- Carries six hotplates in a row above a closed electrical housing, and keeps their heat off it.
- Datum, mm: the middle of the row; x along it, y across.
- Hotplates at pitch 121.5, held at 190 °C. Each stands on three pillars, 6 high, with M3 screws, at radius 40 and 30°, 150° and 270°. An 18 mm lead bushing hangs down from its centre.
- Load at each place: 70 N, of which 50 N is pressed down by hand.
- Six posts, 17 high, stand on the housing's cover at x 0 and ±354, y ±50, each round an M3 stud fixed in the deck. The outer studs can slide along x.
- The cover measures 764 × 148.
- The deck may run 80 K above the room. Hexane, acetone or ethanol may be spilt on it.
- Quantity: 300 a year.

Heat and solvent would attack a painted surface here, so the deck is bare stainless 304, passivated. It is laser cut from 1 mm sheet and bent into a pan of 728 × 116 mm.

The folded edges, 13 mm deep, make the thin sheet stiff. The moment is greatest near the middle posts. At the first slots beside them it is about 8.6 N m on a modulus of 79 mm³: 8,600 / 79 = 109 MPa.

Air has to pass between deck and cover. The edges end 5 mm above the cover, and slots of 29 × 3 mm run round all four sides. Each slot lies 4 mm from the bend and 4 mm from the lower edge, so bending doesn't pull it out of shape.

The 30 mm holes leave 6 mm of air round each lead bushing. The deck grows 354 × 17e-6 × 80 = 0.5 mm each way, which the sliding outer studs allow.

The model, in CadQuery:

```python
"""Deck."""

from math import cos, radians, sin
import cadquery as cq

PITCH, AXIS_Y = 121.5, 104
PLACES = [(i - 2.5) * PITCH for i in range(6)]
DECK_L = 728
DECK_W = 116
DECK_H = 13
DECK_T = 1
DECK_SLOT, DECK_SLOT_PITCH = (29, 3), (PITCH / 3, 36)
DECK_POSTS = [(x, AXIS_Y + y) for x in (-354, 0, 354) for y in (-50, 50)]
PILLARS = [(40 * cos(radians(a)), 40 * sin(radians(a))) for a in (30, 150, 270)]
DECK_HOLE = 30


def channel(plane, half, run, height, t):
    """A sheet with two edges folded down, bent with an inner radius of t."""
    return (
        cq.Workplane(plane)
        .moveTo(half, -height)
        .lineTo(half, -2 * t)
        .tangentArcPoint((half - 2 * t, 0), relative=False)
        .lineTo(-half + 2 * t, 0)
        .tangentArcPoint((-half, -2 * t), relative=False)
        .lineTo(-half, -height)
        .lineTo(-half + t, -height)
        .lineTo(-half + t, -2 * t)
        .tangentArcPoint((-half + 2 * t, -t), relative=False)
        .lineTo(half - 2 * t, -t)
        .tangentArcPoint((half - t, -2 * t), relative=False)
        .lineTo(half - t, -height)
        .close()
        .extrude(run, both=True)
    )


def pan(length, width, height, t):
    """A sheet with its top at z = 0 and four edges folded down; the long edges cover the corners."""
    sides = (
        cq.Workplane("XY", origin=(0, 0, -height))
        .pushPoints([(0, -(width - t) / 2), (0, (width - t) / 2)])
        .rect(length, t)
        .extrude(height - 2 * t)
    )
    return (
        channel("YZ", width / 2, length / 2 - 2 * t, height, t)
        .union(channel("XZ", length / 2, width / 2 - 2 * t, height, t))
        .union(sides)
    )


def holes(d, places):
    return cq.Workplane("XY").pushPoints(places).circle(d / 2).extrude(DECK_T, both=True)


deck = pan(DECK_L, DECK_W, DECK_H, DECK_T)

for plane, pitch, count in (("XZ", DECK_SLOT_PITCH[0], 18), ("YZ", DECK_SLOT_PITCH[1], 3)):
    deck = deck.cut(
        cq.Workplane(plane)
        .center(0, -DECK_H / 2 - DECK_T)
        .rarray(pitch, 1, count, 1)
        .slot2D(*DECK_SLOT)
        .extrude(DECK_L, both=True)
    )

result = (
    deck
    .cut(holes(3, [(x, y - AXIS_Y) for x, y in DECK_POSTS]))
    .cut(holes(3.4, [(x + u, v) for x in PLACES for u, v in PILLARS]))
    .cut(holes(DECK_HOLE, [(x, 0) for x in PLACES]))
)
```
